- Tilting frame of a ball launcher: it nods over a fixed elbow and carries the rolling head with its drive.
- Datum: pivot axis on the ball's axis; z forward, y up, x across.
- Elbow inside: 51 mm across, nods ±20°. Pivots: 7 mm sleeves, from x ±28.8 to ±33.7.
- Tilting link: M3 pin at z −23.8, y 16.6, on the −x side, face at x −33.4; up to 100 N.
- Head's bearing: PTFE ring, 57 mm outside, its 61 × 2 mm flange on z 20, its body reaching back.
- Gears between z 22.2 and 30.2: ring 66.3 mm across at the centre, idler at x 37.2, y −17.3 on a 4 mm pin, pinion at 52.6, −24.5.
- NEMA 14 motor behind, face z 17, pilot 22, M3 on a 26 mm square.
- Sensor 5 mm at x 38.4, y 6.8.
- Lid in front at z 32.4.
- 3,000 a year.

Pivots, bearing, gear centres and motor must stay true to one another, so one moulding carries them all. Glass-filled nylon is stiff enough for the gear centres and hard enough to run on the pivot sleeves.

The heart is a 3 mm floor from z 17 to 20. The motor bolts to its back, the gears run in front, and the PTFE ring presses into a 57 mm hole in it. A 2.6 mm wall round the gears makes the case that the lid closes. The motor is held by three screws, because the fourth would lie under the idler.

Behind the floor, a hood of 60.5 mm bore clears the nodding elbow. Two cheeks reach back to the pivots, and the −x cheek extends to the link's pin. Their draft thins them from 4.4 mm at the floor to 4.05 mm at the pivots and 3.6 mm at the link's pin, where a 4 mm long insert must stand 0.4 mm proud to meet the link at x −33.4. If one pivot took the whole 100 N, the pressure would be 100 / (7 × 4.05) = 3.5 MPa.

The mould opens along z and can't form the cross holes. They are drilled afterwards in a jig, which also lines the pivots up.

The model, in build123d:

```python
"""Barrel."""

import math
from build123d import *

DRAFT = 1
RIB_DRAFT = 0.6
PILOT_FILLED = 2.55
INSERT_HOLES = {3: 3.9, 4: 4.92, 5: 5.9}  # heat-set inserts, by thread
CLEAR_3 = 3.4
SENSOR_D = 5
SENSOR_L = 20
SENSOR_COLLAR = 1.5
SENSOR_GAP = 3
MODULE = 1
PITCH = 8
LEVER_R, LEVER_ANGLE = 29, 27
PIVOT_SLEEVE = (7, 4.9, 11, 1.2, 4.2)
BARREL_R, BARREL_BACK, BARREL_FLOOR, BARREL_FRONT, BARREL_WALL = 37, 17, 20, 32.4, 2.6
HOOD_R, HOOD_BORE, CHEEK_IN, CHEEK_OUT = 32.6, 30, 29, 33.4
RING_D = 57
RING_LIP = 2
ROLL_TEETH = 64
IDLER_TEETH = 18
ROLL_PINION = 16
TRAIN_ANGLE = -25
ROLL_GEAR_Z, IDLER_PIN, ROLL_SENSOR = BARREL_FLOOR + RING_LIP + 0.2, 4, (39, 10)
HEAD_BACK = 41
ROLL_STEPPER = (35.2, 34, 26)


def polar(r, angle, centre=(0, 0)):
    return centre[0] + r * math.cos(math.radians(angle)), centre[1] + r * math.sin(math.radians(angle))


def grid(centre, pitch):
    return [(centre[0] + a * pitch[0] / 2, centre[1] + b * pitch[1] / 2) for a in (-1, 1) for b in (-1, 1)]


IDLER_AT = polar(MODULE * (ROLL_TEETH + IDLER_TEETH) / 2, TRAIN_ANGLE)
ROLL_MOTOR_AT = polar(MODULE * (IDLER_TEETH + ROLL_PINION) / 2, TRAIN_ANGLE, IDLER_AT)
ROLL_MOTOR_SCREWS = [p for p in grid(ROLL_MOTOR_AT, ROLL_STEPPER[2:] * 2) if math.dist(p, IDLER_AT) > 10]  # NEMA 14
LID_SCREWS = [polar(17.5, 0, ROLL_MOTOR_AT), polar(17.5, 270, ROLL_MOTOR_AT), polar(38, 215), polar(38, 62)]
LEVER_ON_BARREL = polar(LEVER_R, 90 + 90 - LEVER_ANGLE - PITCH)  # (z, y)
ROLL_SENSOR_END = HEAD_BACK - SENSOR_GAP - SENSOR_L


def belt(*circles):
    """The face inside a belt round circles (x, y, r), taken anticlockwise; a negative r bends it inward."""
    lines = []
    for (ax, ay, ar), (bx, by, br) in zip(circles, circles[1:] + circles[:1]):
        out = math.degrees(math.atan2(by - ay, bx - ax) - math.acos((ar - br) / math.hypot(bx - ax, by - ay)))
        lines.append((polar(ar, out, (ax, ay)), polar(br, out, (bx, by)), out))
    edges = []
    for (x, y, r), (_, start, before), (end, onward, after) in zip(circles, lines[-1:] + lines, lines):
        sweep = (after - before) % 360 - (360 if r < 0 else 0)
        if r:
            edges.append(Edge.make_three_point_arc(start, polar(r, before + sweep / 2, (x, y)), end))
        edges.append(Edge.make_line(end, onward))
    return Face(Wire(edges))


def rounded(corners, inset=0):
    """The face inside corners (x, y, radius), taken anticlockwise, with its sides moved in by inset."""
    circles = []
    for a, b, c in zip(corners[-1:] + corners, corners, corners[1:] + corners[:1]):
        u, v = (Vector(b[:2]) - Vector(a[:2])).normalized(), (Vector(c[:2]) - Vector(b[:2])).normalized()
        r = max(b[2] - inset, 1) if u.cross(v).Z > 0 else -max(b[2] + inset, 1)
        centre = Vector(b[:2]) + Vector(-u.Y - v.Y, u.X + v.X) * ((r + inset) / (1 + u.dot(v)))
        circles.append((centre.X, centre.Y, r))
    return belt(*circles)


def oblong(x0, x1, y0, y1, r=0, inset=0):
    corners = [(x0, y0, r), (x1, y0, r), (x1, y1, r), (x0, y1, r)]
    return rounded(corners, inset) if r else Face(Wire.make_polygon([c[:2] for c in corners]))


def drawn(face, z0, z1, draft=DRAFT, edge=0):
    """An outline drawn from z0 to z1, narrowing by the draft, with a radius on its far edge."""
    face = (face if (face.normal_at().Z > 0) == (z1 > z0) else -face).moved(Pos(0, 0, z0))
    solid = Solid.extrude_taper(face, (0, 0, z1 - z0), draft) if draft else Solid.extrude(face, (0, 0, z1 - z0))
    return solid.fillet(edge, solid.faces().sort_by(Axis.Z)[-1 if z1 > z0 else 0].edges()) if edge else solid


def peg(at, d, z0, z1, draft=RIB_DRAFT, edge=0):
    """A boss, or the pin that leaves a hole: d across at z0, narrowing toward z1, with a radius on its far edge."""
    plane, length = Plane((*at, z0), x_dir=(1, 0, 0), z_dir=(0, 0, z1 - z0)), abs(z1 - z0)
    solid = Solid.make_cone(d / 2, d / 2 - length * math.tan(math.radians(draft)), length, plane) if draft else Solid.make_cylinder(d / 2, length, plane)
    return solid.fillet(edge, solid.faces().sort_by(Axis.Z)[-1 if z1 > z0 else 0].edges()) if edge else solid


def rod(start, way, d, length):
    return Solid.make_cylinder(d / 2, length, Plane(start, z_dir=way))


def join(*solids):
    add(list(solids))


def cut(*solids):
    add(list(solids), mode=Mode.SUBTRACT)


def barrel_outline(inset=0):
    return belt((0, 0, BARREL_R - inset), *[(ROLL_MOTOR_AT[0] + a, ROLL_MOTOR_AT[1] + b, 6 - inset) for a, b in ((-15, -15), (15, -15), (15, 15))])


drilled = True

along = Plane((-40, 0, 0), x_dir=(0, 0, 1), z_dir=(-1, 0, 0)).location  # outlines in (z, y), drawn across
cheeks = {1: belt((0, 0, 10), (25, -11, 1), (25, 11, 1)), -1: belt((0, 0, 10), (25, -11, 1), (25, LEVER_ON_BARREL[1] + 5.4, 1), (*LEVER_ON_BARREL, 5.5))}
with BuildPart() as barrel:
    join(peg((0, 0), 2 * HOOD_R, BARREL_BACK + 1, -8))
    cut(along * drawn(Face(Wire.make_polygon([(-5, 34), (-20, 34), (-20, -34), (7, -34)])), 0, -80, 0))
    cut(peg((0, 0), 2 * HOOD_BORE + 0.5, -9, BARREL_BACK))
    for side, outline in cheeks.items():
        join(drawn(oblong(*sorted((side * CHEEK_IN, side * CHEEK_OUT)), -30, 30), BARREL_FLOOR, -32, 0.5) & (along * drawn(outline, 0, -80, 0)))
    join(drawn(barrel_outline(), BARREL_FLOOR, BARREL_BACK, DRAFT, 2), drawn(barrel_outline(), BARREL_FLOOR, BARREL_FRONT, RIB_DRAFT))
    cut(drawn(barrel_outline(BARREL_WALL), BARREL_FRONT + 1, BARREL_FLOOR, RIB_DRAFT))
    join(*[peg(p, 6.8, BARREL_FLOOR, z) for p in LID_SCREWS for z in (BARREL_FRONT, BARREL_BACK + 1)])
    join(peg(IDLER_AT, 9, BARREL_FLOOR - 1, ROLL_GEAR_Z - 0.1), peg(polar(*ROLL_SENSOR), SENSOR_D + 5.4, BARREL_FLOOR - 1, BARREL_FLOOR + 6))
    cut(peg((0, 0), RING_D - 0.04, BARREL_FLOOR + 1, BARREL_BACK - 1), peg(ROLL_MOTOR_AT, 22.2, 16, 21), peg(IDLER_AT, IDLER_PIN - 0.04, 16, 25, 0), peg(polar(*ROLL_SENSOR), SENSOR_D + 0.1, 16, 30, 0))
    cut(*[peg(p, CLEAR_3, 16, 21, 0) for p in ROLL_MOTOR_SCREWS], *[peg(p, PILOT_FILLED, BARREL_FRONT + 1, BARREL_FLOOR + 0.5) for p in LID_SCREWS])
    cut(peg(polar(*ROLL_SENSOR), SENSOR_D + 2.4, 16, ROLL_SENSOR_END + SENSOR_COLLAR))
    if drilled:
        cut(rod((-40, 0, 0), (1, 0, 0), PIVOT_SLEEVE[0] + 0.1, 80), rod((-40, *LEVER_ON_BARREL[::-1]), (1, 0, 0), INSERT_HOLES[3], 15))

result = barrel.part
```
